In a wafer conveyor, a linear motor's carriage moves a lifting chuck at up to 1 m/s and 10 m/s². Sizes are in mm from its middle, x downstream, y rearward, heights from the bed's top.
- Four rail blocks, 20 wide, centred on (±17.5, ±35), tops at height 10. Each has M3 threads, 3 deep, ±5 and ±7.5 from its centre.
- Four magnets, 13 x 30 x 5, every 18 along x within 0.05, undersides at height 1.7. Flux must pass between them above. The motor's gap depends on their height.
- Lift bracket at height 15: foot from x -38 to -20, y ±28, with M4 screws at (-26, ±20).
- Striker: M4 screws at (26, ±20). It bears on the end face at x 36 with 520 N in a crash.
- Scale bracket: M3 screws at (-28, -43) and (0, -43).
- Front limit: the scale head, at y -52.
- Dry room; 120 yearly.

Steel lets one piece be both the deck and the magnets' yoke. The carriage is milled from S235 and nickel plated, 72 mm long and 94 wide.

Over the blocks the deck is 5 mm thick. Between them a pad goes down to 8.8 mm, which fills the height above the magnets and leaves 8.3 mm of steel to carry their flux. Seats 13.1 mm long and 0.5 deep hold each magnet within 0.05 mm of its pitch. The seats of blocks and magnets are cut in one set-up, because together they set the motor's gap.

The front blocks bear on the pad's side and line the carriage up. The rear ones have 0.2 mm of play on each side, so they do not fight the rails.

Sixteen M3 screws hold the blocks. Their heads are sunk 3.5 mm, since the lift bracket's foot covers some of them. The 1.5 mm left below lets a 4 mm screw reach 2.5 mm into the 3 mm threads.

Four M4 threads over the blocks take jack screws.

The model, in build123d:

```python
"""Carriage. Origin in the middle of its top, 15 above the bed's top. Steel: the pad between the blocks is the magnets' yoke."""

from build123d import *

HANGS = (Align.CENTER, Align.CENTER, Align.MAX)
CUT = Mode.SUBTRACT
SIDES = (-1, 1)
CLEARANCE = {1.6: 1.8, 2: 2.4, 3: 3.4, 4: 4.5, 5: 5.5, 6: 6.6}
COUNTERBORE = {3: 6, 4: 8, 5: 10, 6: 11}
LEAD_IN = 0.4


def both(x, y):
    """A place and its mirror images about both centre lines."""
    return sorted({(i * x, j * y) for i in SIDES for j in SIDES})


def row(count, pitch):
    """Evenly spaced places about zero."""
    return [(i - (count - 1) / 2) * pitch for i in range(count)]


def across(length, middle=0):
    return middle - length / 2, middle + length / 2


BASE_T = 10
BED_T = 9
BED_Z = BASE_T + BED_T
RAIL_Y = 35
BLOCK_W = 20
GUIDE_H = 10
BLOCKS = both(17.5, RAIL_Y)
BLOCK_HOLES = both(5, 7.5)
BLOCK_SCREWS, BLOCK_SINK = [(x + u, y + v) for x, y in BLOCKS for u, v in BLOCK_HOLES], 3.5
STATOR_DEPTH = 6
STATOR_PROUD = 1
STATOR_Z = BED_Z - STATOR_DEPTH
STATOR_H = STATOR_DEPTH + STATOR_PROUD
WINDOW_PITCH = 72
MAGNET_L, MAGNET_W, MAGNET_T, MOTOR_GAP = 13, 30, 5, 0.7  # north and south by turns; this length cogs least
MAGNETS, MAGNET_Z = row(4, WINDOW_PITCH / 4), STATOR_Z + STATOR_H + MOTOR_GAP
CARRIAGE_L = 72
CARRIAGE_W = 94
CARRIAGE_T = 5
CARRIAGE_Z = BED_Z + GUIDE_H + CARRIAGE_T
SKIRT_H, BLOCK_PLAY = 7.5, 0.2
BLOCK_SEATS = [(s * RAIL_Y - BLOCK_W / 2 - BLOCK_PLAY, s * RAIL_Y + BLOCK_W / 2 + play)
               for s, play in zip(SIDES, (0, BLOCK_PLAY))]  # the front blocks bear on the yoke's side
POLE_SEAT_L, POLE_SEAT_W, POLE_SEAT_R, POLE_SEAT_DEPTH = MAGNET_L + 0.1, MAGNET_W + 4, 2, 0.5  # sets the magnets' pitch
YOKE_H = CARRIAGE_Z - MAGNET_Z - MAGNET_T + POLE_SEAT_DEPTH
DECK_X, DECK_Y = 26, 20  # four M4
EDGE_HOLES, EDGE_Y = row(3, 28), 43  # three M3 along each edge
CARRIAGE_TAPS = {4: both(DECK_X, DECK_Y) + BLOCKS, 3: [(x, s * EDGE_Y) for x in EDGE_HOLES for s in SIDES]}


def on_top(z, places):
    return Locations(*[(x, y, z) for x, y in places])


def block(x, y, z, mode=Mode.ADD):
    """A pad or pocket between two limits on each axis."""
    with Locations((min(x), min(y), min(z))):
        Box(abs(x[1] - x[0]), abs(y[1] - y[0]), abs(z[1] - z[0]), align=Align.MIN, mode=mode)


def bore(d, depth):
    Cylinder(d / 2, depth, align=HANGS, mode=CUT)


def counterbored(size, sink, through):
    bore(CLEARANCE[size], through)
    bore(COUNTERBORE[size], sink)


def lead_in(d):
    Cone(0, d / 2 + LEAD_IN, d / 2 + LEAD_IN, align=HANGS, mode=CUT)


length, yoke = across(CARRIAGE_L), (BLOCK_SEATS[0][1], BLOCK_SEATS[1][0])
with BuildPart() as part:
    block(length, across(CARRIAGE_W), (-SKIRT_H, 0))
    block(length, yoke, (-YOKE_H, 0))
    for seat in BLOCK_SEATS:
        block(length, seat, (-YOKE_H, -CARRIAGE_T), CUT)
    with BuildSketch(Plane.XY.offset(-YOKE_H)):
        with Locations(*[(x, 0) for x in MAGNETS]):
            RectangleRounded(POLE_SEAT_L, POLE_SEAT_W, POLE_SEAT_R)
    extrude(amount=POLE_SEAT_DEPTH, mode=CUT)
    with on_top(0, BLOCK_SCREWS):
        counterbored(3, BLOCK_SINK, CARRIAGE_T)
    for size, places in CARRIAGE_TAPS.items():
        with on_top(0, places):
            bore(size, YOKE_H)  # tapped through
            lead_in(size)

result = part.part
```
